The control panel of an outdoor surveying instrument has 24 keys beside its screen. This part forms all the keys and keeps water out (IP65).

Heights are from the top of the circuit board under it.

- The bezel over it is 2.2 mm thick, with its inner face at 4.0 mm and a flat seat of 38 x 89 mm.
- Its holes: 19 round ones of 7.7 mm, spaced 11.3 x 9.1 mm; one square of 10.9 mm; four for arrow keys in a ring.
- Under each hole is a switch 1.6 mm high, which takes 1.5 N.
- Four bosses of 4.4 mm tie the board to the bezel at the mat's edge, and eleven posts in the panel's back bear it from behind.
- Six LEDs, less than 1 mm high, should light the keys. A light sensor on the board looks out through a 2.6 mm hole.
- A key should take about 2.5 N, and not press its switch at rest.
- 3,000 a year.

One silicone mat makes the keys and the seal together, so there are no 24 separate joints. It is compression-moulded and translucent, so that the LEDs' light spreads through it.

The mat is 37 x 88 mm and 3.9 mm thick, 0.1 less than its room. Only a bead round the edge, 0.8 mm wide, touches the bezel, and it is squeezed by 0.4 mm. Squeezing the whole mat would push board and bezel apart between the four bosses. The mat is notched round three of these, and the bead follows the notches; the fourth stands just outside it.

Each key hangs on a web 0.5 mm thick and 1.4 mm wide, which adds roughly 1 N to the switch's 1.5. A 3.4 mm stud under it ends 0.25 mm above the switch. In a column, the recesses under neighbouring round keys run together by 0.9 mm, and there the two keys share a web 1.9 mm wide. A pressed key moves its neighbour by less than a fifth as much, which the 0.25 mm over the switch takes up. The keys have 0.25 mm of room in their holes and stand 1.7 mm out of the bezel, so a finger finds them.

Pockets 1 mm deep clear the LEDs and the sensor, and a 2.3 mm pillar leads daylight to the sensor.

The part in build123d (millimetres):

```python
"""Keypad, drawn in the control panel's frame: the board's top is at z = -5.5, and the mat's left edge at x = 46.5."""

import math
from build123d import *

Z = Vector(0, 0, 1)
CUT = Mode.SUBTRACT


def tan(degrees):
    return math.tan(math.radians(degrees))


def polar(radius, degrees, z=0):
    return Vector(radius * math.cos(math.radians(degrees)), radius * math.sin(math.radians(degrees)), z)


def around(first, count):
    return [first + 360 * k / count for k in range(count)]


def outline(corners, inset=0):
    """A face through corners (u, v) or (u, v, radius), counter-clockwise, drawn inward by inset."""
    points, bends = [Vector(*c[:2]) for c in corners], []
    for k, corner in enumerate(corners):
        before, after = (points[k] - points[k - 1]).normalized(), (points[(k + 1) % len(points)] - points[k]).normalized()
        half = math.atan2(before.cross(after).Z, before.dot(after)) / 2
        inward = Z.cross(before + after).normalized()
        tip = points[k] + inward * inset / math.cos(half)
        radius = max(corner[2] - inset * math.copysign(1, half), 0) if len(corner) > 2 else 0
        leg = radius * abs(math.tan(half))
        bends.append((tip - before * leg, tip + inward * math.copysign(radius / math.cos(half) - radius, half), tip + after * leg))
    edges = []
    for last, bend in zip(bends[-1:] + bends, bends):
        if (bend[0] - last[2]).length > 1e-6:
            edges.append(Edge.make_line(last[2], bend[0]))
        if (bend[2] - bend[0]).length > 1e-6:
            edges.append(Edge.make_three_point_arc(*bend))
    return Face(Wire(edges))


def oblong(u0, u1, v0, v1, radius=0):
    """The corners of a rectangle."""
    return [(u, v, radius) if radius else (u, v) for u, v in ((u0, v0), (u1, v0), (u1, v1), (u0, v1))]


def prism(plane, corners, start, end, draft=0, inset=0):
    """An outline on a plane, extruded from start to end along its normal; it narrows toward the end by draft."""
    face = outline(corners, inset) if isinstance(corners, list) else corners
    solid = Solid.extrude_taper(face, Z * abs(end - start), draft) if draft else Solid.extrude(face, Z * abs(end - start))
    return solid.mirror(Plane.XY).moved(plane.offset(start).location) if end < start else solid.moved(plane.offset(start).location)


def peg(at, way, d, length, draft=0):
    """A round boss or pin of diameter d at its root, narrowing along its way by draft."""
    place = Plane(Vector(at), z_dir=way)
    return Solid.make_cone(d / 2, d / 2 - length * tan(draft), length, place) if draft else Solid.make_cylinder(d / 2, length, place)


def edges_at(part, axis, end):
    """The outer edges of a part's last (-1) or first (0) face along an axis."""
    return part.faces().sort_by(axis)[end].outer_wire().edges()


SWITCH_H = 1.6
KEY_FREE = 0.25
PANEL_WALL = 2.2
KEYS_FACE = 0.7
KEY_X, KEY_Y, KEY_PITCH, KEY_D, KEY_TOP = 54, 40, (11.3, 9.1), 7.2, 2.4
ROUND_KEYS = [(KEY_X + c * KEY_PITCH[0], KEY_Y - r * KEY_PITCH[1]) for r in range(7) for c in range(3 if r < 6 else 1)]
ENTER_AT, ENTER_SIZE, SENSOR_AT, ARROWS_AT, ARROW_R = (54.5, -33.7), 10.4, (KEY_X, -23), (71.5, -22), 7.2
ARROW_KEY = [(-2.4, -2.8, 1), (2.4, -5.6, 1.4), (2.4, 5.6, 1.4), (-2.4, 2.8, 1)]
MAT_OUTLINE = [(46.5, -42, 5), (83.5, -42, 8), (83.5, 46, 5), (46.5, 46, 5)]
MAT_SEAT, KEYPAD_TOP, BEAD_W, BEAD_SQUEEZE = KEYS_FACE - PANEL_WALL, -5.5, 0.8, 0.4  # the bezel's inner face, and the keypad board's
MAT_TOP, MAT_WEB_T, MAT_WEB_W, KEYPAD_BOSS_D = MAT_SEAT - 0.1, 0.5, 1.4, 4.4
KEYPAD_EAR_AT = (86.2, KEY_Y - 4 * KEY_PITCH[1])
KEYPAD_SCREWS = [*[(46.4, KEY_Y - row * KEY_PITCH[1]) for row in (1.5, 4.5, 7)], KEYPAD_EAR_AT]
KEY_LIGHTS = [(KEY_X + c * KEY_PITCH[0], KEY_Y - r * KEY_PITCH[1]) for c, r in ((1.5, 0.5), (0.5, 2.5), (1.5, 1.5), (1.5, 4.5), (0.5, 4.5))] + [ARROWS_AT]


def key_faces(grow=0):
    """The outlines of all 24 keys."""
    faces = [Face(Wire.make_circle(KEY_D / 2 + grow)).moved(Location(at)) for at in ROUND_KEYS]
    faces.append(outline(oblong(-ENTER_SIZE / 2, ENTER_SIZE / 2, -ENTER_SIZE / 2, ENTER_SIZE / 2, 2.8), -grow).moved(Location(ENTER_AT)))
    return faces + [outline(ARROW_KEY, -grow).moved(Location(Vector(ARROWS_AT) + polar(ARROW_R, a), a)) for a in around(0, 4)]


KEY_PLACES = [*ROUND_KEYS, ENTER_AT, *[tuple(Vector(ARROWS_AT) + polar(ARROW_R, a))[:2] for a in around(0, 4)]]


def mat_face(inset=0):
    """The key mat's outline, notched round the bezel's bosses."""
    with BuildSketch() as face:
        add(outline(MAT_OUTLINE, inset))
        with Locations(*KEYPAD_SCREWS):
            Circle(KEYPAD_BOSS_D / 2 + 0.3 + inset, mode=CUT)
    return face.face()


web = MAT_TOP - MAT_WEB_T
with BuildPart() as keypad:
    add(prism(Plane.XY, mat_face(), KEYPAD_TOP, MAT_TOP))
    add(prism(Plane.XY, (mat_face(0.2) - mat_face(0.2 + BEAD_W)).face(), MAT_TOP, MAT_SEAT + BEAD_SQUEEZE))
    for face in key_faces():
        key = prism(Plane.XY, face, web, KEY_TOP)
        add(key.fillet(0.6, edges_at(key, Axis.Z, -1)))
    add([prism(Plane.XY, face, KEYPAD_TOP, web) for face in key_faces(MAT_WEB_W)], mode=CUT)  # it leaves the webs
    add([peg((x, y, web), -Z, 3.4, web - KEYPAD_TOP - SWITCH_H - KEY_FREE, 8) for x, y in KEY_PLACES])  # they press the switches
    add(peg((*SENSOR_AT, KEYPAD_TOP), Z, 2.3, KEYS_FACE - KEYPAD_TOP))  # light pipe
    add([prism(Plane.XY, oblong(x - 1.5, x + 1.5, y - 0.8, y + 0.8), KEYPAD_TOP, KEYPAD_TOP + 1) for x, y in [*KEY_LIGHTS, SENSOR_AT]], mode=CUT)  # over the LEDs and the light sensor

result = keypad.part
```
